- Last pinion of a toy car's drive. It turns a crown gear on the axle at 8:16. Heights are from the lower end of its upright shaft.
- Shaft: knurled 1.47 mm from 0 to 3.0, then a shoulder. The pinion goes on from below.
- Crown gear: 16 pointed teeth standing 3.9 to 4.3 mm from the axle's centre, pitched for module 0.5. Their tips come to 1.78 mm from the shaft's axis.
- Axle: 2.4 mm across, its centre 2.35 below the datum and crossing under the shaft.
- Motor floor: underside at 4.05.
- Load: 3.1 N mm with the wheels held.
- Number needed: 50,000 a year.

Nothing is riveted to this piece, so free-cutting C360 brass suits it: turned and drilled from bar, then hobbed.

Eight teeth at module 0.5 give the 2 to 1 step. I shift them by +0.25 at 25° to thicken them, because so few teeth are undercut by the hob. They are 5.1 mm across the tips and 3.0 mm at the root. The crown's points at 1.78 mm therefore clear the root by 0.28 mm.

The length is 3 mm, the same as the knurl, so the pinion seats on the shoulder and ends flush with the shaft. That leaves 1.15 mm to the axle below.

The bore is 1.45 mm, a 0.02 mm press on the knurl, with 0.78 mm of wall under the teeth. At 3.1 N mm the tooth load is 3.1/2, about 1.6 N.

The part in build123d (millimetres):

```python
"""Drive pinion. Under the bottom plate, in mesh with the crown gear."""

import math
from build123d import *

MODULE, PRESSURE, BACKLASH, SHIFT, ADDENDUM = 0.5, 25, 0.06, 0.25, 1.1
LEAVES = 7
PINION_Z = 9
DRIVE_Z = 8
CHAMFER = 0.15
PINION_L = 3
PIN_BORE = 1.45


def polar(length, angle):
    return Vector(length, 0).rotate(Axis.Z, angle)


LEAF_D, PINION_D, DRIVE_D = (MODULE * (teeth + 2 * ADDENDUM) for teeth in (LEAVES, PINION_Z, DRIVE_Z))


def upright(face):
    return face if face.normal_at().Z > 0 else -face


def rounded(corners):
    """A polygon of (x, y) or (x, y, radius) corners."""
    face = upright(Face(Wire.make_polygon([c[:2] for c in corners])))
    for corner in (c for c in corners if len(c) == 3):
        face = face.fillet_2d(corner[2], [face.vertices().sort_by_distance((*corner[:2], 0))[0]])
    return upright(face)


def gear(teeth, shift, tip_d=None):
    """An involute outline with its first tooth on +x, undercut as a hob leaves it."""
    alpha, pitch = math.radians(PRESSURE), MODULE * teeth / 2
    base, root = pitch * math.cos(alpha), pitch - (1.25 - shift) * MODULE
    tip = tip_d / 2 if tip_d else pitch + (ADDENDUM + shift) * MODULE

    def half(r):
        roll, along = math.acos(min(base / r, 1)), math.sqrt(max(r * r - root * root, 0))
        flank = (MODULE * (math.pi / 4 + shift * math.tan(alpha)) - BACKLASH / 2) / pitch + math.tan(alpha) - alpha - math.tan(roll) + roll
        hob = (MODULE * (math.pi / 4 - 1.25 * math.tan(alpha)) + BACKLASH / 2) / pitch + abs(math.atan(along / root) - along / pitch)
        return math.degrees(min(flank, math.pi / teeth - hob))

    radii, edges = [root + (tip - root) * k / 5 for k in range(6)], []
    for middle in (360 * k / teeth for k in range(teeth)):
        up, down = ([polar(r, middle + side * half(r)) for r in radii] for side in (-1, 1))
        edges += [Edge.make_spline(up), Edge.make_three_point_arc(up[-1], polar(tip, middle), down[-1]), Edge.make_spline(down[::-1]),
                  Edge.make_three_point_arc(down[0], polar(root, middle + 180 / teeth), polar(root, middle + 360 / teeth - half(root)))]
    return upright(Face(Wire(edges)))


def spun(corners):
    """The half section of a turned piece, from (radius, z) corners."""
    with BuildSketch(Plane.XZ) as section:
        add(rounded(corners))
    return section.sketch


DRIVE_PROFILE = [(PIN_BORE / 2, 0), (DRIVE_D / 2 - CHAMFER, 0), (DRIVE_D / 2, CHAMFER), (DRIVE_D / 2, PINION_L), (PIN_BORE / 2, PINION_L)]
profile = DRIVE_PROFILE
teeth = DRIVE_Z
tip_d = DRIVE_D

low, high = min(z for _, z in profile), max(z for _, z in profile)
with BuildPart() as pinion:
    revolve(spun(profile), Axis.Z)
    with BuildSketch(Plane.XY.offset(low)):
        add(gear(teeth, SHIFT, tip_d + 0.02))
    extrude(amount=high - low, mode=Mode.INTERSECT)

result = pinion.part
```
